A depth camera looks out through three round holes in a robot's plastic shell. We need something to close the holes against dust and hide the camera, while letting its infrared light through. Its colour channel is not used.

The wall is flat here, 3 mm thick. Measured along it from the centre line, the holes sit at −24.5, 2.5 and 24.5 mm, each 9.5 mm across. The flat area behind them is 64 mm wide. Downward it ends in a rounded corner at the shell's curved outer wall: 7.6 mm below the holes' centres at the centre line, 5.7 mm at the outer holes and 4.3 mm at its ends. The camera's lenses, 7 mm across, end 2 mm behind the wall's inner face, one behind each hole. Nothing may stand out in front. Assembly is from inside, before the camera goes in. One per robot, 1,000 robots a year.

Three loose windows would mean three glue joints to line up, so I join them with a strip behind the wall. The strip is 60 × 11 mm, with its ends rounded to 5.5 mm, and only 1.5 mm thick, which keeps 0.5 mm clear of the camera. Its face takes the adhesive. Its lower edge is 5.5 mm below the holes' centres, which just clears the rounded corner and leaves a glued rim of 0.75 mm round the outer holes. A strip of 63 × 12.5 mm would give a wider rim, but near its ends it would run about 1.2 mm into the corner and couldn't lie flat.

Three studs, 9 mm across, fill the holes with 0.25 mm of play and end 0.3 mm below the outer surface. The uneven spacing means the strip fits only one way round.

The material is polycarbonate with a tint that passes infrared and looks black. Solid studs would be 4.2 mm thick, would sink in moulding and would absorb more light. Each is therefore cored from behind, with a slight taper for release, to leave a window of 1.7 mm and side walls of about 1.5 mm, close to the strip's own thickness.

The part in build123d (millimetres):

```python
"""Infrared lens."""

from build123d import *

ON_END = (Align.CENTER, Align.CENTER, Align.MIN)
WALL = 3
SCOOP_FLAT = 32
IR_X = (-24.5, 2.5, 24.5)
IR_D = 9.5

with BuildPart() as lens:
    with BuildSketch():
        SlotOverall(2 * SCOOP_FLAT - 4, IR_D + 1.5)  # strip behind the wall, clear of its rounded corner
    extrude(amount=-1.5)
    with Locations(*[(x, 0) for x in IR_X]):
        Cylinder(IR_D / 2 - 0.25, WALL - 0.3, align=ON_END)
    with Locations(*[(x, 0, -1.5) for x in IR_X]):
        Cone(IR_D / 2 - 1.7, IR_D / 2 - 1.8, 2.5, align=ON_END, mode=Mode.SUBTRACT)

result = lens.part
```
